- Joins a gear motor to a slide's body and sets how deeply its pinion meshes with a rack.
- Datum: the motor's axis on its front face.
- Motor: 28 mm across, boss 12 mm across and 2 high, four M3 threads, 5 deep, on a 22 mm circle at 45 degrees. A 36 mm cap covers its far end.
- Pinion: teeth from 16 to 24 mm in front of the motor's face.
- Slide body: a flat seat with M4 threads at (−2, ±22) and holes for 3 mm dowels at (−2, ±15.5). The rack is 10 mm wide and lies 9 to 19 mm below the seat.
- Load: 1 N m, 1.6 N m at peak, with up to 210 N sideways on the pinion.
- The motor is exchanged as a unit. 240 a year.

The rack's middle is 14 mm below the seat and the pinion's middle 20 mm from the motor, so a thickness of 6 mm centres one on the other.

Mesh depth must come back after a change of motor, and screws in clearance holes would not ensure that. The boss sits in a 12.03 mm bore, and two dowels, pressed into 2.98 mm holes 31 mm apart, fix the flange to the body. Bore and dowel holes are reamed in one set-up, so their distance does not depend on clamping.

The M3 heads are countersunk on the seat's side, where the flange must lie flat. The M4 heads are countersunk on the motor's side. They lie 22 mm from the axis, so a key passes beside the 36 mm cap. The outline is 30 × 56 mm, milled from 6061 flat bar, tumbled and anodised.

CAD program (CadQuery, mm):

```python
"""Motor flange."""

import cadquery as cq


def both(half, middle=0):
    return (middle - half, middle + half)


CLEAR = {3: 3.4, 4: 4.5}
CSK = 2.24  # ISO 10642 head, in diameters
LEAD = 0.4  # lead-in chamfer
FLANGE_T, FLANGE, FLANGE_SCREWS = 6, (30, 56), [(-2, v) for v in both(22)]
FLANGE_PIN, FLANGE_PINS = 3, [(-2, v) for v in both(15.5)]  # they set the depth of the mesh
SERVO_BOSS = 12
SERVO_PCD = 22

boss_d = SERVO_BOSS + 0.03
pin_d = FLANGE_PIN - 0.02

result = (
    cq.Workplane("XY")
    .box(*FLANGE, FLANGE_T, centered=(True, True, False))
    .edges("|Z")
    .fillet(4)
    .faces("<Z")
    .workplane(origin=(0, 0, 0))
    .cskHole(boss_d, boss_d + 2 * LEAD, 90)
    .pushPoints(FLANGE_SCREWS)
    .cskHole(CLEAR[4], CSK * 4, 90)
    .faces(">Z")
    .workplane(origin=(0, 0, FLANGE_T))
    .polarArray(SERVO_PCD / 2, 45, 360, 4)
    .cskHole(CLEAR[3], CSK * 3, 90)
    .pushPoints(FLANGE_PINS)
    .cskHole(pin_d, pin_d + 2 * LEAD, 90)
)
```
